On a six-wheel sewer crawler this cover closes the left gear case against 1 bar of water and carries the outer shaft ends; 150 a year. From the middle axle (x rearward), the floor (z) and the body's side face (y outward), the body face spans x −200 to 218 and z 29 to 106, less 14 × 18 mm (x × z) at its upper front corner, with M4 threads at z 98 (x −165, −100, −40, −24, 22, 78, 132, 184), z 37 (−165, −105, −45, 15, 75, 130), (−187, 67.5), (210, 42) and (210, 78), and 4 mm dowels, standing out 4 mm, at (−187, 44) and (198, 90). At z 67.5 lie three axles (x −150, 0, 150; 6202 at y 12 to 23, 20 mm sealing journal to 33, 0.4 kN) and six 8 mm idler pins (x ±39, ±75, ±111; end y 6.5 with a 0.6 mm chamfer, 0.5 kN); a 6800 lies at (183.2, 58), y 4 to 9, and gears up to 45 mm across reach y 3.8. Outside, a grit shield of 43 mm bore turns round each axle from y 28 to 33, and a lowering grip lies flat on the cover, held by the screws at x −40 and −24.

The cover is both lid and bearing plate, so all its seats must hold their positions to each other. I mill it from 6061-T6.

The plate is 8 mm thick. A 4 mm pocket clears the gears, and a groove round it takes a 2 mm sealing cord. Three 42 mm bosses reach 32 mm out. Each holds its 6202 from inside and a 20 × 30 × 7 lip seal from outside, so the seal can be changed with the cover in place.

The 6800's seat goes deeper than the plate, so a 4 mm pad covers it and leaves 2 mm of metal. Idler pins reach 2.5 mm into blind holes. The hole's lead-in and the pin's chamfer leave 1.6 mm of that to bear: 500 N on 8 × 1.6 mm is 39 MPa, far below the alloy's yield of about 275 MPa.

The rear dowel hole is round. The front one is a slot that sets height only, so small errors in spacing do not jam the cover. Two M5 threads push it off again. Fifteen screw heads are sunk 4.2 mm; the pair at x −40 and −24 has plain holes.

CAD program (CadQuery, mm):

```python
"""Left cover. Here y runs from the crawler's middle plane and the left side lies toward -y: the body's side face is at y = -56, and outward is -y. x and z are the brief's."""

import math
import cadquery as cq

FRONT, REAR, BOTTOM, DECK = -200, 218, 29, 106
CORE_Y, SIDE_Y = 56, 64  # half widths: the body, and over its side covers
PAD_T = 4  # on each side cover, over the drive shaft's bearing
NOSE = (14, 18)  # chamfer of the cheeks
LAND = 2.15  # from a pocket's wall to the middle of its cord seal
SIDE_SCREWS = [(x, 37) for x in (-165, -105, -45, 15, 75, 130)] + [(x, 98) for x in (-165, -100, 22, 78, 132, 184)] + [(-187, 67.5), (210, 42), (210, 78)]
SIDE_DOWELS, DOWEL_DEPTH = [(-187, 44), (198, 90)], 4.5
SIDE_JACKS = [(-185, 84), (210, 60)]  # M5 threads that lift a side cover off its pins
GRIP_X = -32
GRIP_SCREWS = [(GRIP_X + dx, 98) for dx in (-8, 8)]
WHEEL_D = 135
PITCH = 150
AXLE_Z = WHEEL_D / 2
AXLE_XS = (-PITCH, 0, PITCH)
BOSS_D = 42
BOSS_END = 88
SLEEVE_IN = 79
AXLE_SEAL_D = 30
MODULE = 1.5
AXLE_TEETH = 28
IDLER_TEETH = 24
DRIVE_TEETH = 18
GEAR_ROOF = 60
IDLER_XS = [x + PITCH / 2 + k * MODULE * IDLER_TEETH for x in AXLE_XS[:2] for k in (-1, 0, 1)]
IDLER_COVER_SEAT = (8.03, 2.8)
MOTOR_Z = 58
DRIVE_X = PITCH + math.sqrt((MODULE * (AXLE_TEETH + DRIVE_TEETH) / 2) ** 2 - (AXLE_Z - MOTOR_Z) ** 2)
METRIC = {2: (0.4, 2.4, 4.3, 3.8, 1.5), 2.5: (0.45, 2.9, 5, 4.5, 2), 3: (0.5, 3.4, 6, 5.5, 2.5), 4: (0.7, 4.5, 7.5, 7, 3), 5: (0.8, 5.5, 9.5, 8.5, 4), 8: (1.25, 8.4, 15, 13, 6)}
CORD_GROOVES = {2: (2.6, 1.5), 1.5: (2, 1.15)}  # cord: width, depth
BEARING_FIT = 0.01
END_PLAY = 0.2  # of a shaft whose two bearings are shut in from both ends
INWARD, OUTWARD = 1, -1  # along y


def at(way, x, y, z):
    """The place at x, y, z whose own z points along way."""
    return cq.Location(cq.Plane((x, y, z), (1, 0, 0), (0, way, 0)))


def belt(plane, circles, grow=0):
    """Draws a belt anticlockwise round circles (x, y, r); it passes outside those with a negative r."""
    circles = [(x, y, r + grow) for x, y, r in circles]
    normals = [
        math.atan2(v - y, u - x) - math.acos((r - s) / math.hypot(u - x, v - y))
        for (x, y, r), (u, v, s) in zip(circles, circles[1:] + circles[:1])
    ]
    for k, (x, y, r) in enumerate(circles):
        a, b = normals[k - 1], normals[k]
        wrap = (b - a) % math.tau - (math.tau if r < 0 else 0)
        start, middle, end = [(x + r * math.cos(t), y + r * math.sin(t)) for t in (a, a + wrap / 2, b)]
        plane = plane.lineTo(*start) if k else plane.moveTo(*start)
        plane = plane.threePointArc(middle, end)
    return plane.close()


def groove(plane, circles, cord=2):
    """Draws a cord seal's groove round a pocket."""
    width = CORD_GROOVES[cord][0]
    return belt(belt(plane, circles, LAND + width / 2), circles, LAND - width / 2)


def turned(profile):
    """A round piece on z, from corners (diameter, z)."""
    return cq.Workplane("XZ").polyline([(d / 2, z) for d, z in profile]).close().revolve(360, (0, 0, 0), (0, 1, 0))


def bore(*steps, lead=0.4):
    """A stepped hole into the face z = 0, from (diameter, depth) pairs, with a lead-in."""
    profile, top = [(0, 0), (steps[0][0] + 2 * lead, 0)], lead
    for d, depth in steps:
        profile, top = profile + [(d, -top), (d, -depth)], depth
    return turned(profile + [(0, -top)])


def reamed(d, depth):
    """A blind reamed hole; its pilot runs on below and ends in the point of its drill."""
    pilot, run_out = round(d - 0.2, 1), 1
    return turned([(0, 0), (d, 0), (d, -depth), (pilot, -depth), (pilot, -depth - run_out), (0, -depth - run_out - 0.3 * pilot)])


def drill(part, tool, places):
    """Takes the tool's shape out of the part, at each place."""
    return part.cut(cq.Workplane().newObject([tool.val().moved(place) for place in places]))


def tip_d(module, teeth):
    return module * (teeth + 2)


def side_view(y):
    """The plane for a sketch in x and z, at y on the left side; it faces outward."""
    return cq.Workplane("XZ", origin=(0, -y, 0))


AXLE_ROOM, DRIVE_ROOM = tip_d(MODULE, AXLE_TEETH) / 2 + 0.7, tip_d(MODULE, DRIVE_TEETH) / 2 + 1
GEAR_CASE = [(-PITCH, AXLE_Z, AXLE_ROOM), (PITCH, AXLE_Z - AXLE_ROOM - 60, -60), (DRIVE_X, MOTOR_Z, DRIVE_ROOM), (PITCH, AXLE_Z, AXLE_ROOM)]
CHEEK_LINE = [(REAR, DECK), (FRONT + NOSE[0], DECK), (FRONT, DECK - NOSE[1]), (FRONT, BOTTOM)]

cover = (
    side_view(CORE_Y)
    .polyline([*CHEEK_LINE, (REAR, BOTTOM)])
    .close()
    .extrude(SIDE_Y - CORE_Y)
    .edges("|Y")
    .edges("<Z")
    .fillet(4)
    .faces("<Y")
    .edges()
    .chamfer(1.5)
)
pad = belt(side_view(SIDE_Y), [(PITCH, AXLE_Z, BOSS_D / 2 + 1), (DRIVE_X, MOTOR_Z, 13)]).extrude(PAD_T)
bosses = side_view(SIDE_Y).pushPoints([(x, AXLE_Z) for x in AXLE_XS]).circle(BOSS_D / 2).extrude(BOSS_END - SIDE_Y)
cover = cover.union(pad).union(bosses)

cover = cover.cut(belt(side_view(CORE_Y), GEAR_CASE).extrude(GEAR_ROOF - CORE_Y))
cover = cover.cut(groove(side_view(CORE_Y), GEAR_CASE).extrude(CORD_GROOVES[2][1]))
cover = drill(cover, bore((35 - BEARING_FIT, SLEEVE_IN - GEAR_ROOF), (27, BOSS_END - GEAR_ROOF)), [at(INWARD, x, -GEAR_ROOF, AXLE_Z) for x in AXLE_XS])  # 6202
cover = drill(cover, bore((AXLE_SEAL_D, 7)), [at(OUTWARD, x, -BOSS_END, AXLE_Z) for x in AXLE_XS])  # lip seal
cover = drill(cover, bore(IDLER_COVER_SEAT, lead=0.3), [at(INWARD, x, -GEAR_ROOF, AXLE_Z) for x in IDLER_XS])
cover = drill(cover, bore((19 + BEARING_FIT, 5 + END_PLAY), (15, 6)), [at(INWARD, DRIVE_X, -GEAR_ROOF, MOTOR_Z)])  # 6800

slot, (x, z) = SIDE_DOWELS  # the front dowel sets the height only
cover = cover.cut(side_view(CORE_Y).center(*slot).slot2D(2 * 0.75 + 4.02, 4.02).extrude(DOWEL_DEPTH))
cover = drill(cover, reamed(4.02, DOWEL_DEPTH), [at(INWARD, x, -CORE_Y, z)])

cover = (
    cover.copyWorkplane(side_view(SIDE_Y))
    .pushPoints(SIDE_SCREWS)
    .cboreHole(METRIC[4][1], METRIC[4][2], 4.2)
    .copyWorkplane(side_view(SIDE_Y))
    .pushPoints(GRIP_SCREWS)
    .hole(4.5)
    .copyWorkplane(side_view(SIDE_Y))
    .pushPoints(SIDE_JACKS)
    .hole(5)
)

result = cover
```
